We need 200,000 clear domes a year to cover the pilot's head of a small toy astronaut, which gets dropped from tables onto hard floors and whose dome may be pulled with 50 N. It plugs into a collar; measured up from the collar's underside, the floor inside is at 1.2 mm and the rim at 3.6 mm, the bore is 26.6 mm at the floor and 26.7 mm just below the rim, and on the left and right a window 6.3 mm wide goes through floor and wall up to 1.55 mm, while the head stays within 11 mm of a point on the axis 3.5 mm up.

Polycarbonate is clear and tough enough for a part that may hit the floor. It is injection moulded in a polished tool and fed at the skirt, where the collar hides the gate.

The outside is a half ball of 26.4 mm on a short skirt, centred on the given point. With a 1.1 mm wall the inner radius is 12.1 mm, which leaves about 1 mm round the head.

Two tabs reach down into the collar's windows and end in barbs that stand out 0.65 mm. Their lower faces slope, so the dome snaps in with a push. Their upper faces are square and catch about 0.5 mm of the collar's wall, with 0.15 mm of play. Each barb is about 5.7 mm long and 1.2 mm high at its root, so 50 N shears the two with 50 / (2 × 5.7 × 1.2) ≈ 4 MPa.

The model, in FreeCAD:

```python
"""Dome."""

import math

import FreeCAD as App
import Part
from FreeCAD import Vector

COLLAR_FLOOR = 1.2
DOME_D, DOME_WALL, DOME_RISE = 26.4, 1.1, 3.5  # the rise is that of its centre over the collar's underside, where z is 0
BARB_ARC = 24
BARB_OUT = 0.65
BARB_Z = (0.15, 1.4)

ORIGIN, AXIS_Z = Vector(0, 0, 0), Vector(0, 0, 1)


def polyline(*points):
    return Part.makePolygon([Vector(x, 0, z) for x, z in points])


def quarter_arc(radius):
    mid = radius * math.sqrt(0.5)
    return Part.Arc(
        Vector(radius, 0, DOME_RISE),
        Vector(mid, 0, DOME_RISE + mid),
        Vector(0, 0, DOME_RISE + radius),
    ).toShape()


r, inner, (low, high) = DOME_D / 2, DOME_D / 2 - DOME_WALL, BARB_Z
top = polyline((0, DOME_RISE + r), (0, DOME_RISE + inner))
collar = polyline((inner, DOME_RISE), (inner + 0.05, COLLAR_FLOOR), (r - 0.15, COLLAR_FLOOR), (r + 0.02, high), (r, DOME_RISE))
profile = Part.Face(Part.Wire([quarter_arc(r)] + top.Edges + [quarter_arc(inner)] + collar.Edges))
dome = profile.revolve(ORIGIN, AXIS_Z, 360)

barb = Part.Face(polyline(
    (inner + 0.08, low), (r - 0.05, low), (r + BARB_OUT, high - 0.3), (r + BARB_OUT, high),
    (inner + 0.3, high), (inner + 0.05, COLLAR_FLOOR), (inner + 0.08, low),
))
for turn in (0, 180):  # two barbs that snap into the collar
    start = barb.rotated(ORIGIN, AXIS_Z, turn - BARB_ARC / 2)
    dome = dome.fuse(start.revolve(ORIGIN, AXIS_Z, BARB_ARC))

result = dome.removeSplitter()
Part.show(result)
```
